In a spraying drone's frame, closing plates are screwed to the side beams, but the plates stand off from the beams. Something has to fill that gap at four places on each aircraft, 80,000 a year.

- The gap between the beam's flange and the plate is 7 mm.
- The beam is aluminium, 25 mm wide, and nothing may stand out over its edges.
- Three M5 screws in a row, 22 mm apart on the beam's centreline, pass through plate and packer into the beam. They must stay tight under vibration.
- When the arms lift, the plate pulls or pushes along the beam.
- Damp, with some chemical mist.

The screws clamp straight through this piece, so it mustn't creep. A moulded plastic block would slowly let the preload go; aluminium keeps it, and it also matches the beam's expansion.

The form is the plainest that does the job: 6063-T6 flat bar, 20 × 7 mm, sawn to 60 mm. The bar's own thickness fills the gap, so no face needs milling. At 20 mm it stays 2.5 mm inside each edge of the beam. The length leaves 8 mm from the outer screws to the ends.

Three 5.5 mm holes are drilled through. The piece is the same either way up and either way round, so it can't be fitted wrongly. Anodising protects it against the damp.

The model, in OpenSCAD:

```openscad
// Beam packer. Lies between a beam's flange and the lid or belly plate

$fn = 96;

FRAME_HALF = 32;
BEAM_H = 50;
BEAM_SCREWS = [108, 86, 64];
PACKER_SIZE = [20, 60, FRAME_HALF - BEAM_H / 2];
RAIL_Y = BEAM_SCREWS[1];
SCREW_HOLE_D = 5.5;
eps = 1;

module packer() {
    difference() {
        translate([-PACKER_SIZE[0] / 2, -PACKER_SIZE[1] / 2, 0])
            cube(PACKER_SIZE);
        for (y = BEAM_SCREWS)
            translate([0, y - RAIL_Y, -eps])
                cylinder(h = PACKER_SIZE[2] + 2 * eps, d = SCREW_HOLE_D);
    }
}

packer();
```
